- Floor of a pull-out filter drawer in a round robot; room air comes up through it into the filter.
- Datum: the robot's axis, measured outward along the drawer's centreline.
- Hatch: a curved plastic door, inner radius 197 mm, fixed to the tray's front edge.
- Runners: level flats from 40 to 48 mm on each side of the centreline, with upright walls beyond 50 mm.
- Back wall at 95 mm.
- Filter: 80 mm wide, from 103 to 181 mm, 45 g.
- Below: a foam frame with its opening 66 mm wide, from 126 to 180 mm. It presses upward on the tray, which slides over it. Its rim is 6 mm wide and, unpressed, stands 2 mm above the runners.
- Pull: about 10 N.
- Clean indoor air with traces of peroxide.
- 400 a year.

The foam and the filter both need a flat face, so the tray is a flat 3 mm plate. It is laser cut from ABS, which bonds to the plastic hatch.

It is 95 mm wide and overlaps each runner by 7.5 mm, with room at the walls to slide freely. The front edge is an arc of 197 mm radius, so it meets the hatch along its whole width and the glue line stays thin. The back edge stops at 100 mm, 5 mm before the wall, with rounded corners that find their way in between the walls.

The air window is 66 x 50 mm, from 127 to 177 mm. It is slightly shorter than the foam's opening, so with the drawer shut the foam bears on solid plate front and back. The filter overlaps the window by 7 mm at the sides and at least 4 mm at the ends, so air cannot slip round it.

Square edges would catch the foam, which springs up 2 mm above the tray's underside wherever no plate covers it. The back edge would butt against it on the way in, and the window's front and back edges would catch its front bar as the drawer moves. So these edges have a bevel on the underside, 2.5 mm high, which clears the foam by 0.5 mm: 8 mm long at the back edge, and 2.5 mm long at the window. The window's bevel runs all round, so that its corners don't catch either. With the drawer shut and centred, 3.5 mm of the foam's 6 mm rim still bears on flat plate at the sides, 4.5 mm at the back and all of it at the front. The bevels are routed after the laser cut.

CAD program (build123d, mm):

```python
"""Filter tray. The drawer's floor: it carries the filter, and slides on the runners, over the foam frame.
The robot's axis is z, the drawer's centreline runs outward along -y, and the tray's underside is z = 0."""

import math
from build123d import *

WALL = 3  # the hatch's thickness
TORSO_R = 200
BULKHEAD_W = 110
BULKHEAD_T = 3
AIR_BOX_T = 2
AIR_BOX_BACK = -99
INTAKE = (66, 54)
INTAKE_Y = -153
FILTER_TRAY_T = 3
BEVEL = 2.5  # height of the bevels underneath: the foam springs up 2
BACK_BEVEL_L = 8


def outline(line):
    """The face inside a closed line of (x, y) or (x, y, corner radius) points."""
    p = [Vector(q[0], q[1]) for q in line]
    corners = []
    for q, before, at, after in zip(line, p[-1:] + p, p, p[1:] + p[:1]):
        u, v, r = (before - at).normalized(), (after - at).normalized(), q[2] if len(q) > 2 else 0
        half = math.acos(max(-1, min(1, u.dot(v)))) / 2
        corners.append((at + u * (r / math.tan(half)), at + (u + v).normalized() * (r / math.sin(half) - r), at + v * (r / math.tan(half))) if r else (at,))
    with BuildSketch() as sketch:
        with BuildLine():
            for this, following in zip(corners, corners[1:] + corners[:1]):
                if len(this) == 3:
                    ThreePointArc(*this)
                if (following[0] - this[-1]).length > 1e-6:
                    Line(this[-1], following[0])
        make_face()
    return sketch.face()


def oblong(x0, y0, x1, y1, r=0):
    return outline([(x0, y0, r), (x1, y0, r), (x1, y1, r), (x0, y1, r)])


AIR_BOX_W = BULKHEAD_W - 2 * BULKHEAD_T

half = AIR_BOX_W / 2 - 2 * AIR_BOX_T - 0.5
back = AIR_BOX_BACK - 1
with BuildPart() as tray:
    with BuildSketch():
        Circle(TORSO_R - WALL)
        add(oblong(-half, -210, half, back, 3), mode=Mode.INTERSECT)
        with Locations((0, INTAKE_Y + 1)):
            RectangleRounded(INTAKE[0], INTAKE[1] - 4, 3, mode=Mode.SUBTRACT)
    extrude(amount=FILTER_TRAY_T)
    chamfer(tray.faces().sort_by(Axis.Z)[0].inner_wires()[0].edges(), BEVEL)  # round the window, underneath
    # The back edge's bevel; the wedge runs on past the plate at both ends of its slope
    wedge = outline([(back - 2 * BACK_BEVEL_L, -BEVEL), (back + BACK_BEVEL_L, -BEVEL), (back + BACK_BEVEL_L, 2 * BEVEL)])
    extrude(Plane.YZ * wedge, half + 1, both=True, mode=Mode.SUBTRACT)

result = tray.part
```
